An idler gear between two equal gears runs on one ball bearing. This part holds that bearing on an aluminium wrist casting. Heights count from the casting's milled face.

- Casting: a locating bore of 16 mm, 5 deep, with an M8 thread below it
- Bearing: 15 × 32 × 9, from 8.5 to 17.5; inner ring 21 mm outside at its face
- The idler turns round it from 7 upward, with a 28 mm hole below the bearing
- One M8 screw with a 21 mm washer, from above, is to hold everything
- Load: 1.93 kN sideways at the bearing's middle, 13 mm up
- Runs in grease
- 300 a year

One screw has to clamp bearing, pin and casting together, so the pin is a stepped sleeve with an 8.5 mm hole through it. It is turned from C45 in one chucking direction after the other and needs no hardening, because nothing rolls on it.

A 15.98 mm spigot, 4.5 mm long, locates it without reaching the bottom of the bore. Above it a 28 mm collar, 6 mm thick, stands on the casting. The load tips it with 25 N m. On that collar the joint would open only if the screw's tension fell below about 5.4 kN, which an M8 exceeds easily.

A 20 mm step lifts the bearing to its height, touches only the inner ring and clears the idler's hole. The 14.98 mm seat ends 0.5 mm below the bearing's top, so the washer presses on the ring and not on the pin.

CAD program (FreeCAD, mm):

```python
"""Idler pin. The casting's milled face, from which the heights count, lies at z = 79."""

import FreeCAD as App
import Part
from FreeCAD import Vector

LEAD = 0.5
SLIDE = 0.02

SIDE_Y = 79
IDLER_BEARING, IDLER_SPIGOT, IDLER_SUNK = 87.5, 16, 5

start, end = SIDE_Y - IDLER_SUNK + 0.5, 96
spigot = (IDLER_SPIGOT - SLIDE) / 2
collar = 28 / 2
shoulder = 20 / 2
journal = (15 - SLIDE) / 2
bore = 8.5 / 2

# Half section (r, z)
points = [
    (bore + LEAD, start),
    (spigot - LEAD, start),
    (spigot, start + LEAD),
    (spigot, SIDE_Y),
    (collar - LEAD, SIDE_Y),
    (collar, SIDE_Y + LEAD),
    (collar, 85 - LEAD),
    (collar - LEAD, 85),
    (shoulder, 85),
    (shoulder, IDLER_BEARING - LEAD),
    (shoulder - LEAD, IDLER_BEARING),
    (journal, IDLER_BEARING),
    (journal, end - LEAD),
    (journal - LEAD, end),
    (bore + LEAD, end),
    (bore, end - LEAD),
    (bore, start + LEAD),
]
profile = Part.makePolygon([Vector(r, 0, z) for r, z in points + points[:1]])

result = Part.Face(profile).revolve(Vector(0, 0, 0), Vector(0, 0, 1), 360)
Part.show(result)
```
